- Seals the lid of a motor's terminal box to IP65; the lid is opened on site and closed again.
- The joint is flat but slopes at 23°. Datum: its middle, measured along the slope and across it.
- Joint outline: 84.7 mm along, 78 across, corners 5.5 mm.
- Box opening: up to 76 along and 71 across, with a boss in each corner round a sleeve.
- Four sleeves, 6 mm across, 36.4 mm along and 33.5 across from the middle. They stand upright, so they lean 23° to the joint, and enter 6.2 mm pockets in the lid.
- The sleeves stop the lid with 0.8 mm left between the faces.
- Oil mist and splashes.
- 1,500 a year.

With the closed gap fixed at 0.8 mm, a 1 mm sheet is squeezed by a fifth each time the lid goes back. Nitrile stands the oil, and a steel-rule die cuts the frame flat.

The frame is 84.7 by 78 mm outside and 3.5 to 3.8 mm wide along its sides. At the corners the window curves in round the sleeves, so the seal runs past each on the inside as well and the screw holes stay outside the sealed room.

Upright sleeves cut a sloping sheet in ovals. The holes are therefore slots, 6.2 mm across and 7.2 along the slope: 6.2 / cos 23°, plus 0.4 mm for the lean through 1 mm of rubber. Round 6.2 mm holes would bind, because the leaning sleeve needs 6.9 mm. The sleeves also keep the gasket in place while the lid goes on.

CAD program (CadQuery, mm):

```python
"""Lid gasket."""

import math
import cadquery as cq

GASKET_T = 1
JOINT_W, JOINT_SLOPE = 78, 23
BOX_ROOM_W = 69
LID_SCREW_PITCH, LID_BOSS_R = 67, 5.5
SCOOP_OUT = 2  # the corner scoops are centred this far outside the screws
LID_POCKET_D = 6.2


def tan(degrees):
    return math.tan(math.radians(degrees))


def square(pitch):
    return [(sx * pitch / 2, sy * pitch / 2) for sx, sy in ((1, 1), (-1, 1), (-1, -1), (1, -1))]


JOINT_COS = math.cos(math.radians(JOINT_SLOPE))
JOINT_L = JOINT_W / JOINT_COS
LID_SCREWS = square(LID_SCREW_PITCH)

scoops = (
    cq.Workplane("XY")
    .pushPoints([(x / JOINT_COS, y) for x, y in square(LID_SCREW_PITCH + 2 * SCOOP_OUT)])
    .circle(LID_BOSS_R + 0.5 + SCOOP_OUT * math.sqrt(2))
    .extrude(GASKET_T)
)
window = (
    cq.Workplane("XY")
    .rect((BOX_ROOM_W + 2) / JOINT_COS, BOX_ROOM_W + 2)
    .extrude(GASKET_T)
    .cut(scoops)
    .edges("|Z")
    .fillet(1.5)
)

gasket = (
    cq.Workplane("XY")
    .rect(JOINT_L, JOINT_W)
    .extrude(GASKET_T)
    .edges("|Z")
    .fillet(LID_BOSS_R)
    .cut(window)
)
pockets = (
    cq.Workplane("XY")
    .pushPoints([(x / JOINT_COS, y) for x, y in LID_SCREWS])
    .slot2D(LID_POCKET_D / JOINT_COS + GASKET_T * tan(JOINT_SLOPE), LID_POCKET_D)
    .extrude(GASKET_T)
)

result = gasket.cut(pockets)
```
